- Turns the fork at the end of a folding arm. A belt comes from a fixed pulley of 22 teeth at the elbow, and the wrist has to turn half as far as the elbow.
- Datum: lower end face of the wrist shaft, 55 diameter, with a spigot of 28 that reaches 8 down and six M6 threads on 42. The shaft can be set in angle at its other end.
- Belt: 8 mm HTD, 25 wide, 2.2 thick over the land, middle 13.5 below datum. A roller on its back, with 27 between its flanges, keeps it in line.
- Room in the link: roof 0.5 above datum, lid 29.5 below it, wall at radius 59.
- Load: belt pull 1870 N at most, in both directions.
- It rides 567 ahead of the shoulder at full reach, so its mass counts.
- Closed link in a clean room, 20 to 25 °C; 48 a year.

Half the elbow's angle from 22 teeth means 44 here, which makes the pulley 110.7 across. With the belt on it, 1.5 is left to the link's wall, so it has no flanges.

It is 27 high for a belt of 25. That leaves 0.5 under the roof and 2.5 over the lid, and the six M6 heads are sunk 6.5 so as not to use up the latter.

The belt's torque is 1870 N × 0.056 m = 105 N m. On the 42 circle that is 5 kN, or 830 N for each screw. The 28 bore on the shaft's spigot does the centring. Neither key nor dowel is needed for timing, since the shaft itself is set in angle.

In 7075-T6 the pulley weighs about 0.6 kg; steel would add 1 kg at the end of each arm. It is faced and bored on the lathe, drilled on the mill, and its grooves are cut by wire.

The model, in CadQuery:

```python
"""Wrist pulley, the same way up as in the arm. z = 0 is its lower face; the datum, the shaft's end face, is at z = 27."""

import math
import cadquery as cq

CLEARANCE = 6.6
COUNTERBORE = 11
HTD8_PITCH = 8
HTD8_LINE = 0.69
HTD8_GROOVE = 2.6
HTD8_DEPTH = 3.55
HTD8_TIP = 0.9
GROOVE_FLARE = 7
LARGE_TEETH = 44
WRIST_SPIGOT = 28
WRIST_PULLEY_H = 27
SCREW_CIRCLE = 42
SCREW_COUNT = 6
SCREW_SINK = 6.5
LEAD_IN = 0.5


def polar(radius, angle):
    return radius * math.cos(math.radians(angle)), radius * math.sin(math.radians(angle))


def turn(point, angle):
    """The point turned about the pulley's axis."""
    return polar(math.hypot(point.x, point.y), math.degrees(math.atan2(point.y, point.x)) + angle)


def pulley_r(teeth):
    return teeth * HTD8_PITCH / (2 * math.pi) - HTD8_LINE


def groove_angles(teeth):
    return [360 * (k + 0.5) / teeth for k in range(teeth)]


def groove_side(teeth):
    """One side of a groove on +x: its floor, both ends of its straight flank, and the middle and the end of its tip radius."""
    r = pulley_r(teeth)
    across_flank = cq.Vector(*polar(1, 90 + GROOVE_FLARE))
    centre = cq.Vector(r - HTD8_DEPTH + HTD8_GROOVE, 0)
    angle = GROOVE_FLARE + math.degrees(
        math.asin((centre.dot(across_flank) + HTD8_GROOVE + HTD8_TIP) / (r - HTD8_TIP))
    )
    tip = cq.Vector(*polar(r - HTD8_TIP, angle))
    return [
        cq.Vector(r - HTD8_DEPTH, 0),
        centre + across_flank * HTD8_GROOVE,
        tip - across_flank * HTD8_TIP,
        tip + cq.Vector(*polar(HTD8_TIP, -40)),
        cq.Vector(*polar(r, angle)),
    ]


def toothed_pulley(teeth, height):
    """A pulley with HTD grooves: a round floor, flared flanks and rounded tips."""
    r = pulley_r(teeth)
    left = groove_side(teeth)
    right = [cq.Vector(p.x, -p.y) for p in left]
    angles = groove_angles(teeth)
    profile = cq.Workplane("XY").moveTo(*turn(right[4], angles[0]))
    for angle in angles:
        profile = (
            profile
            .threePointArc(turn(right[3], angle), turn(right[2], angle))
            .lineTo(*turn(right[1], angle))
            .threePointArc(turn(left[0], angle), turn(left[1], angle))
            .lineTo(*turn(left[2], angle))
            .threePointArc(turn(left[3], angle), turn(left[4], angle))
            .threePointArc(polar(r, angle + 180 / teeth), turn(right[4], angle + 360 / teeth))
        )
    return profile.close().extrude(height)


result = (
    toothed_pulley(LARGE_TEETH, WRIST_PULLEY_H)
    # spigot bore with its lead-in
    .faces(">Z").workplane(origin=(0, 0, 0))
    .cskHole(WRIST_SPIGOT, WRIST_SPIGOT + 2 * LEAD_IN, 90)
    # counterbored screw holes
    .faces("<Z").workplane(origin=(0, 0, 0))
    .polarArray(SCREW_CIRCLE / 2, 0, 360, SCREW_COUNT)
    .cboreHole(CLEARANCE, COUNTERBORE, SCREW_SINK)
)
```
